Under an aluminium beam, 130 x 600 mm, 33 steel balls of 5 mm sit in chambers of 7 mm bore, open below; this part keeps them in while air passes up round them from a suction cup under each to 3 mm outlets. With x from the centre line and y from one end, the chambers lie at x = -40, 0 and 40, eleven a row at 54 mm pitch, from y = 16.5 in the outer rows and 43.5 in the middle one. A 1.4 mm air hole, 5.5 mm further along y from each chamber, must stay open, and M4 screws pass midway between chambers, except after the fourth and eighth of each row. A 0.1 mm tape with 9 mm wide windows lies above it, and sponge gaskets 24.6 mm wide press on it from below along each row. Carton dust is present, and 400 are needed a year.

One sheet can hold all 33 balls, so I laser-cut it from 0.3 mm PET; 400 a year with this many small openings needs no die. It is 109.8 mm wide, so the gaskets of the outer rows, which reach x = 52.3, lie wholly on it, and it stops 0.5 mm short of each end of the beam.

Each ball rests on three tongues round a 3 mm circle. Between them are three lobes of 2.6 mm, centred 2.2 mm out, which reach just to the chamber's wall. They leave about 14 mm² beside the ball, twice the outlet's 7 mm², so the film doesn't throttle the cup. The ball's underside hangs only 0.2 mm below the film.

The openings for the air holes are 2.5 mm, which allows the film to lie 0.55 mm off. The screw holes are 4.5 mm and also serve to line the film up with its tape on pins.

The model, in build123d:

```python
"""Valve film."""

from build123d import *

CLEAR = {2.5: 2.9, 3: 3.4, 4: 4.5, 5: 5.5}
BODY_L = 600
RIB_PITCH = 20
PITCH, ROW_X, CUPS_IN_ROW = 54, 2 * RIB_PITCH, 11
FIRST_CUP = (BODY_L - (CUPS_IN_ROW - 0.5) * PITCH) / 2
ROWS = [(-ROW_X, FIRST_CUP), (0, FIRST_CUP + PITCH / 2), (ROW_X, FIRST_CUP)]
CUPS = [(x, y + k * PITCH) for x, y in ROWS for k in range(CUPS_IN_ROW)]
LONG, SHORT = 4, 3  # cups on each strip that the M4 screws hold; a row has two long strips, then a short one
LONG_STRIPS = [(x, y + k * LONG * PITCH) for x, y in ROWS for k in range(2)]
SHORT_STRIPS = [(x, y + 2 * LONG * PITCH) for x, y in ROWS]
STRIP_SCREWS = sorted((x, y + (k + 0.5) * PITCH) for n, strips in ((LONG, LONG_STRIPS), (SHORT, SHORT_STRIPS)) for x, y in strips for k in range(n - 1))
FILM_W, FILM_T, FILM_MARGIN, CLOVER_D, LOBE_D, LOBE_R = 109.8, 0.3, 0.5, 3, 2.6, 2.2
BYPASS_AT = (0, 5.5)
BYPASS_FILM_D = 2.5


def clover():
    """Three tongues carry the ball, and the air passes through the lobes between them."""
    with BuildSketch() as sketch:
        Circle(CLOVER_D / 2)
        with PolarLocations(LOBE_R, 3):
            Circle(LOBE_D / 2)
    return sketch.sketch


def film_plan(opening):
    """The film's outline, with that opening at each cup."""
    with BuildSketch() as sketch:
        with Locations((0, BODY_L / 2)):
            RectangleRounded(FILM_W, BODY_L - 2 * FILM_MARGIN, 2)
        with Locations(CUPS):
            add(opening, mode=Mode.SUBTRACT)
        with Locations(STRIP_SCREWS):
            Circle(CLEAR[4] / 2, mode=Mode.SUBTRACT)
    return sketch.sketch


with BuildSketch() as opening:
    add(clover())
    with Locations(BYPASS_AT):
        Circle(BYPASS_FILM_D / 2)
with BuildPart() as film:
    extrude(film_plan(opening.sketch), FILM_T)

result = film.part
```
